A shoulder strap clips to each end of a portable instrument through a loose link, and this is that link. On the instrument side it passes through a curled steel tongue, 11 mm wide, with a 4 mm round bore. The curl is closed except for a 0.5 mm slot, so the link has to be threaded through the bore and must not work its way out again. On the strap side it takes a snap hook of 2.6 mm wire, which must slide and tilt freely. Worst pull is 30 N, away from the tongue. It lives outdoors and is handled daily, so no rust and no sharp ends within reach. We need 4,000 a year, two for each instrument.

I bend it from 1.6 mm stainless spring wire, type 301, which passes easily through the 4 mm bore and needs no plating. The shape is a D. A straight bar, 12 long between its bends, lies in the 11 mm curl, and a half circle of 8.5 mm radius gives the hook room.

The ring has to open to be fitted, so its joint is a 3 mm gap in the middle of the straight bar. Sprung into place, the gap sits inside the curl. The wire ends are then out of reach, and the ring cannot turn far enough to escape because its corners meet the curl's edges.

An open ring bends more than a welded one. At worst each half takes 15 N right at the gap, 7 mm from the side of the ring: 105 N mm on a section modulus of 0.40 mm³, or 261 MPa. Spring-hard wire yields at around 1,000 MPa, so welding is not needed.

The part in OpenSCAD (millimetres):

```openscad
/*
Ring.
*/

$fn = 96;

RING_WIRE = 1.6;
RING_BAR = 6;
RING_CORNER = 2.5;
RING_SIDE = 3;
RING_GAP = 3;
RING_R = RING_BAR + RING_CORNER;

eps = 0.01;

// Round wire along +z.
module wire(length) {
    cylinder(h = length, d = RING_WIRE);
}

// Wire bent about the z axis, counterclockwise from +x.
module bend(radius, angle) {
    rotate_extrude(angle = angle)
        translate([radius, 0])
            circle(d = RING_WIRE);
}

// One side of the ring: bar, corner and straight side.
module half() {
    translate([RING_GAP / 2, 0, 0])
        rotate([0, 90, 0])
            wire(RING_BAR - RING_GAP / 2 + eps);

    translate([RING_BAR, -RING_CORNER, 0])
        bend(RING_CORNER, 90);

    translate([RING_R, -RING_CORNER - RING_SIDE - eps, 0])
        rotate([-90, 0, 0])
            wire(RING_SIDE + 2 * eps);
}

module ring() {
    rotate([90, 0, 0])
        union() {
            for (side = [0, 1])
                mirror([side, 0, 0])
                    half();

            translate([0, -RING_CORNER - RING_SIDE, 0])
                rotate([0, 0, 180])
                    bend(RING_R, 180);
        }
}

ring();
```
